A centrifugal roller in a scooter pulley needs a running body round its metal weight, a tube 15 mm across, 12 mm long and 10.5 mm in the bore with 0.5 mm outer chamfers. The body rolls between a cast aluminium track and a hardened steel plate, which set its diameter at 18 mm; measured about the roller's axis, the track narrows to 14.38 mm between its side walls near the floor, where the corners have a 0.8 mm radius, and one end of the roller rubs on the trailing wall. Each of the 300,000 a year carries up to 380 N on its running face at 130 °C without grease, and must never let the weight loosen.

At 130 °C under load an unfilled nylon would be soft, so I use PA6-GF30. A filled nylon will not snap over a weight, so the shell is moulded round it. The running face is then turned to a true 18 mm cylinder, free of draft and gate marks.

The shell is 14 mm long, which leaves 0.38 mm between the track walls at their closest. Chamfers of 1 mm clear the track's 0.8 mm corners. The wall over the weight is 1.5 mm thick.

A 1 mm lip over each end locks the weight in. One lip reaches in to the 10.5 mm bore and gives the wider face for rubbing on the trailing wall. The other stops at 13 mm.

The price is wear: glass fibre is hard on the aluminium track.

CAD program (CadQuery, mm):

```python
"""Roller shell. A true cylinder, moulded round its core, which it holds between a wide lip on top and a narrow one."""

import cadquery as cq

EDGE = 0.5
ROLLER_D, ROLLER_L, ROLLER_EDGE = 18, 14, 1
CORE_D, CORE_BORE, LIP_T, LIP_D = 15, 10.5, 1, 13
CORE_L = ROLLER_L - 2 * LIP_T

core = cq.Workplane("XY").cylinder(CORE_L, CORE_D / 2).edges("%CIRCLE").chamfer(EDGE)

shell = (
    cq.Workplane("XY")
    .cylinder(ROLLER_L, ROLLER_D / 2)
    .edges("%CIRCLE")
    .chamfer(ROLLER_EDGE)
    .faces("<Z")
    .workplane(centerOption="CenterOfMass")
    .cboreHole(CORE_BORE, LIP_D, LIP_T)
    .cut(core)
)

result = shell
```
